- Stops a swivelling hose pipe from sliding down into a pool cleaner when someone pushes the hose on; take 60 N.
- Datum: top face of the fixed nut that the pipe passes through, heights upward.
- Nut top: nine narrow ribs from 24 mm radius outward, and a rim from 28.9 to 31 mm.
- Pipe: a neck of 22.3 mm radius from 0.1 to 3.2, under a stop of 23.2 mm radius that ends at 4.6. The part comes on from above, over that stop.
- A free-turning hub of 24.3 to 26.3 mm radius begins at 3.6.
- The pipe turns endlessly and should keep about 0.5 mm of end play.
- Wet, no grease.
- 100,000 a year.

It has to pass a 46.4 mm stop and then sit round a 44.6 mm neck, so it is a split ring that springs open. Acetal suits both the spring and the wet sliding face, and the ring is injection moulded.

The bore is 44.8 mm and the split 1.6 mm. Opening it over the stop bends the 7.2 mm wide ring by about 3.6 × (1/26.0 − 1/26.8) = 0.4% if the bend is even; opposite the split it is more, still small for acetal. At its lower edge the bore widens to 46.6 mm, which leads it over the stop.

The ring is 2.6 mm thick. Under the stop it leaves 0.6 mm above the nut, which is the end play. Its 59.2 mm outside reaches across the ribs and onto the rim, so the push is spread and the ribs don't cut a track. The upper outer edge is bevelled.

CAD program (build123d, mm):

```python
"""Thrust washer. z runs up along the pipe, and the top face of the nut is at z = 345."""

from functools import cache
from build123d import *

WASHER_S, WASHER_SPLIT = (345.6, 348.2), 1.6  # the washer springs open like a circlip to pass the stop


def section(*points):
    """Half a section through a round piece, as r and height, to be revolved about z. A third number rounds that corner."""
    face = Face(Wire.make_polygon([(r, 0, z) for r, z, *_ in points]))
    for r, z, radius in (p for p in points if len(p) == 3):
        face = face.fillet_2d(radius, [face.vertices().sort_by_distance((r, 0, z))[0]])
    return face


def block(x, y, z):
    """A box between the given limits."""
    return Solid.make_box(x[1] - x[0], y[1] - y[0], z[1] - z[0], Plane((x[0], y[0], z[0])))


@cache
def make_thrust_washer():
    s0, s1 = WASHER_S
    with BuildPart() as washer:
        revolve(section((23.3, s0), (29.6, s0), (29.6, s1 - 1), (28.6, s1), (22.4, s1), (22.4, s0 + 1.2)), Axis.Z)
        add(block((-WASHER_SPLIT / 2, WASHER_SPLIT / 2), (-31, 0), WASHER_S), mode=Mode.SUBTRACT)
    return washer.part


result = make_thrust_washer()
```
